A barrier must keep leaked buffer in the front of a benchtop instrument away from the mains parts behind it, and carry units on both sides; 2,000 are needed a year, and our press brake has one bend radius, 1.5 mm. Measured from the middle, front and bench, it stands on a steel floor at z 16 with fixings at x ±74, y 263.5, and its wet face at y 275 takes a 0.4 kg valve block at (x, z) = (-37, 63) and (37, 123), a plastic guard at (±62, 122) and four wire looms, tied at five places. Behind it, above any leak, go a 480 g supply, 30 mm thick, with holes at x -27 and 51, y 330.5, and a control board with holes at x 0 and ±75, y 291 and 365; two housing posts at x ±102, y 374 offer support at z 135, and the housing there is 236 mm wide inside.

Barrier and carrier become one Z of 1.5 mm galvanised steel: foot, wall and shelf. It is laser-cut and has two right-angle bends at the brake's radius. Steel doesn't burn beside the mains parts, and the zinc protects the wetted face.

The shelf lies at z 135, where the two posts carry its rear corners, so supply and board don't hang from the bend alone. The supply fits below the shelf and ends at z 105, still 89 mm above the floor; the board goes on top. The foot points forward, because under the shelf its screws would be hard to reach.

At 216 mm the sheet leaves at least 10 mm to the housing on each side, so it can be lowered in. Valve block and guard screw into nuts pressed into the wall, and nobody has to hold a nut behind it. Apart from these, its only openings are ten slots of 2.5 x 6 mm for the cable ties.

CAD program (FreeCAD, mm):

```python
"""Splash wall."""

import FreeCAD as App
import Part
from FreeCAD import Vector
from math import cos, radians, sin

SHEET_T = 1.5
BEND_R = 1.5
CHASSIS_Z = 14.5
SPLASH_Y, SPLASH_W, SPLASH_FOOT, SHELF_Z, SHELF_END = 275, 216, 18, 135, 381
SPLASH_SCREWS, SHELF_POSTS = [(s * 74, 263.5) for s in (-1, 1)], [(s * 102, 374, SHELF_Z) for s in (-1, 1)]
GUARD_SCREWS = [(s * 62, 122) for s in (-1, 1)]
TIES = {"A": (-80, 102), "B": (-96, 102), "valves": (80, 102), "pumps": (96, 102), "foot": (80, 52)}
MANIFOLD_Z = 93
MANIFOLD_SCREWS = [(-37, -30), (37, 30)]
SUPPLY_AT = (12, 330.5)
SUPPLY_SCREWS = [(-39, 0), (39, 0)]
BOARD_Y = 328
BOARD_HOLES = [(x, y) for x in (-75, 0, 75) for y in (-37, 37)]


def pegs(points, d, direction=Vector(0, 0, 1)):
    """Round holes through the sheet, d across."""
    return [Part.makeCylinder(d / 2, SHEET_T, Vector(*p), direction) for p in points]


def slot(x, z, width, height, radius):
    """An upright hole through the wall, with round corners."""
    box = Part.makeBox(width, SHEET_T, height, Vector(x - width / 2, SPLASH_Y, z - height / 2))
    return box.makeFillet(radius, [e for e in box.Edges if e.BoundBox.YLength > SHEET_T / 2])


def bend(centre, radius, start, end):
    """An arc in y and z, between two angles from the y axis."""
    y, z = centre
    angles = [radians(a) for a in (start, (start + end) / 2, end)]
    return Part.Arc(*[Vector(-SPLASH_W / 2, y + radius * cos(a), z + radius * sin(a)) for a in angles]).toShape()


DECK_Z, SHELF_TOP = CHASSIS_Z + SHEET_T, SHELF_Z + SHEET_T


def splash_profile():
    """Foot, wall, and the shelf that keeps supply and board above any spill."""
    outer_r = BEND_R + SHEET_T
    foot_end = SPLASH_Y - SPLASH_FOOT + SHEET_T * 0
    low = (SPLASH_Y - BEND_R, DECK_Z + outer_r)
    high = (SPLASH_Y + outer_r, SHELF_Z - BEND_R)

    def line(*points):
        return Part.makePolygon([Vector(-SPLASH_W / 2, y, z) for y, z in points]).Edges

    edges = [
        *line((foot_end, DECK_Z), (low[0], DECK_Z)),
        bend(low, outer_r, -90, 0),
        *line((SPLASH_Y + SHEET_T, low[1]), (SPLASH_Y + SHEET_T, high[1])),
        bend(high, BEND_R, 180, 90),
        *line((high[0], SHELF_Z), (SHELF_END, SHELF_Z), (SHELF_END, SHELF_TOP), (high[0], SHELF_TOP)),
        bend(high, outer_r, 90, 180),
        *line((SPLASH_Y, high[1]), (SPLASH_Y, low[1])),
        bend(low, BEND_R, 0, -90),
        *line((low[0], DECK_Z + SHEET_T), (foot_end, DECK_Z + SHEET_T), (foot_end, DECK_Z)),
    ]
    return Part.Face(Part.Wire(edges))


splash = splash_profile().extrude(Vector(SPLASH_W, 0, 0))

back = Vector(0, 1, 0)
holes = [
    *pegs([(x, y, DECK_Z) for x, y in SPLASH_SCREWS], 3.4),
    *pegs([(SUPPLY_AT[0] + x, SUPPLY_AT[1] + y, SHELF_Z) for x, y in SUPPLY_SCREWS], 3.4),
    *pegs([(x, BOARD_Y + y, SHELF_Z) for x, y in BOARD_HOLES], 4.2),
    *pegs(SHELF_POSTS, 4.2),
    *pegs([(x, SPLASH_Y, MANIFOLD_Z + z) for x, z in MANIFOLD_SCREWS], 5.4, back),
    *pegs([(x, SPLASH_Y, z) for x, z in GUARD_SCREWS], 4.2, back),
    *[slot(x + s * 4, z, 2.5, 6, 1) for x, z in TIES.values() for s in (-1, 1)],
]

result = splash.cut(holes)
Part.show(result)
```
